The curved front shell of a medical viewer is held off an upright plate by stays. This one serves the lower left and the lower right.

- Foot: square on the plate's front face. A 4.2 mm tapping screw comes through the plate and enters 13 mm.
- Head: behind a 3 mm shell whose inner face crosses the stay's axis 142.7 mm from the plate, leaning 21° from parallel.
- A second 4.2 mm tapping screw, 16 mm long, enters square to the shell. It crosses the stay's axis 10 mm below the shell's outer face.
- The lean must line up on both sides of the viewer.
- Load: about 10 N, a quarter of the shell's weight, across the head.
- 40 a year.

The leaning end and its angled screw hole are the difficulty. Cut from rod, each would need a jig to line them up. Printed in PA12, the angle and hole come out right with no set-up.

The stay is a plain 20 mm round post. Its lean lies in one plane through the axis, so turning it on its foot suits either side and one part is enough. The head stops 0.2 mm short of the shell, which takes up only half of the printing tolerance: about 0.3%, or 0.4 mm over this length. The longest stays would push the shell out by about 0.2 mm, so try each against the shell and rub down a head that touches, keeping its slant.

At the foot, 10 N × 142 mm gives 1.8 MPa. The diameter is chosen for the screws: 3.4 mm pilot holes, 16 mm deep in the foot and 14 mm in the head, keep thick plastic round them.

The model, in build123d:

```python
"""Lower stay. ."""

import math
from functools import cache
from build123d import *

SKIN = 3  # wall of the formed covers
HOOD_SEAM = 100
HOOD_FRONT = -120
HOOD_EDGE = 28
OPTICS_Y = 70
HOOD_SCREWS = [(s * x, z) for s in (-1, 1) for x, z in ((185, 1285), (365, 1672))]
XY = Plane.XY
XZ = Plane.XZ
CUT = Mode.SUBTRACT
CENTRE = [(0, 0)]


def outline(points):
    """A face from corners (x, y) or (x, y, radius)."""
    runs = []
    for k, p in enumerate(points):
        here = Vector(*p[:2])
        back, on = ((Vector(*points[(k + s) % len(points)][:2]) - here).normalized() for s in (-1, 1))
        radius, half = p[2] if len(p) > 2 else 0, math.radians(back.get_angle(on)) / 2
        leg, middle = radius / math.tan(half), (back + on).normalized() * (radius / math.sin(half) - radius)
        runs.append((here + back * leg, here + middle, here + on * leg))
    edges = []
    for run, following in zip(runs, runs[1:] + runs[:1]):
        if (run[0] - run[2]).length > 1e-6:
            edges.append(Edge.make_three_point_arc(*run))
        if (run[2] - following[0]).length > 1e-6:
            edges.append(Edge.make_line(run[2], following[0]))
    return Face(Wire(edges))


def circle(d, x=0, y=0):
    return Face(Wire.make_circle(d / 2, Plane((x, y, 0))))


def both(half):
    """The corners of a shape that is symmetric about x = 0, from those of its right half."""
    return half + [(-p[0], *p[1:]) for p in half[::-1] if p[0]]


def inward(points):
    """The unit normal to the left of each side."""
    return [Vector(a[1] - b[1], b[0] - a[0]).normalized() for a, b in zip(points, points[1:] + points[:1])]


def inset(points, by):
    """Anticlockwise corners with their sides moved inward, by one amount or by one a side."""
    by, normals, out = by if isinstance(by, list) else [by] * len(points), inward(points), []
    for k, p in enumerate(points):
        m, n, u, v = normals[k - 1], normals[k], by[k - 1], by[k]
        turn = m.X * n.Y - m.Y * n.X
        out.append((p[0] + (u * n.Y - v * m.Y) / turn, p[1] + (v * m.X - u * n.X) / turn, p[2] - math.copysign(1, turn) * (u + v) / 2))
    return out


def slab(shape, low, high, on=XY, mode=Mode.ADD):
    """Extrudes an outline, or several, between two heights over a plane."""
    extrude([on.offset(low).location * s for s in (shape if isinstance(shape, list) else [shape])], amount=high - low, dir=on.z_dir, mode=mode)


def discs(d, low, high, at=CENTRE, on=XY, mode=Mode.ADD):
    slab([circle(d, *p[:2]) for p in at], low, high, on, mode)


def holes(d, low, high, at=CENTRE, on=XY):
    """Plain holes; one at a thread's major diameter is tapped."""
    discs(d, low, high, at, on, CUT)


def lofted(rings, wall=0, butt=False):
    """A smooth body through rings (height, corners), or the room inside its even wall. butt: another body meets its first ring."""
    faces = []
    for k, (height, points) in enumerate(rings):
        (h0, before), (h1, after) = rings[max(k - 1, 0)], rings[min(k + 1, len(rings) - 1)]
        middles = [[(Vector(*a[:2]) + Vector(*b[:2])) / 2 for a, b in zip(ring, ring[1:] + ring[:1])] for ring in (before, after)]
        slopes = [(q - p).dot(n) / (h1 - h0) for p, q, n in zip(*middles, inward(points))]
        faces.append(Pos(0, 0, height) * outline(inset(points, [wall * math.hypot(1, s * (k > 0 or not butt)) for s in slopes])))
    return Solid.make_loft([f.outer_wire() for f in faces], ruled=len(rings) == 2)


def seats(body, points, on):
    """Where lines along a plane's normal leave a body: a plane on its skin there, facing outward."""
    found = []
    for p in points:
        hits = body.find_intersection_points(Axis(on.from_local_coords(p), on.z_dir))
        found.append(Plane(origin=(hit := max(hits, key=lambda h: h[0].dot(on.z_dir)))[0], z_dir=hit[1]))
    return found


HOOD_RING = both([(204, 1128, 80), (525, 1502, 330), (470, 1772, 70), (0, 1802, 2500)])
FRONT_SHELL = Pos(0, HOOD_SEAM, 0) * XZ.location


@cache
def hood_sides(wall=0):
    return FRONT_SHELL * lofted([(0, HOOD_RING), (260, inset(HOOD_RING, 14))], wall, True)


@cache
def hood_front_body(wall=0):
    plan, side, crest = 1500, 580, 1480  # the face is bowed both ways
    bow = [Vector(0, HOOD_FRONT + side - (side - wall) * math.cos(a), crest + (side - wall) * math.sin(a)) for a in (math.radians(k) for k in range(-48, 49, 12))]
    face = Face(Wire([Edge.make_spline(bow), *Wire.make_polygon([bow[-1], (0, 500, bow[-1].Z), (0, 500, bow[0].Z), bow[0]], close=False).edges()]))
    upright = Axis((0, HOOD_FRONT + plan, 0), (0, 0, 1))
    body = (hood_sides(wall) & Solid.revolve(face.rotate(upright, -35), 70, upright)).solids()[0]
    return body.fillet(HOOD_EDGE - wall, body.faces().sort_by(SortBy.AREA)[-2:].sort_by(Axis.Y)[0].edges())


@cache
def hood_seats():
    return seats(hood_front_body(), HOOD_SCREWS, XZ)


def stay_foot(seat):
    """Where the stay behind a screw of the front shell stands on the optics plate."""
    under = seat.offset(-10).origin
    return Plane(origin=(under.X, OPTICS_Y, under.Z), x_dir=(seat.z_dir.X, 0, seat.z_dir.Z), z_dir=(0, -1, 0))


k = 0

seat = hood_seats()[k]
end = Plane(stay_foot(seat).location.inverse() * seat.offset(-SKIN - 0.2).location)
with BuildPart() as stay:
    discs(20, 0, end.origin.Z + 10)
    split(bisect_by=end, keep=Keep.BOTTOM)
    holes(3.4, -14, 0, on=end)
    holes(3.4, 0, 16)

result = stay.part
```
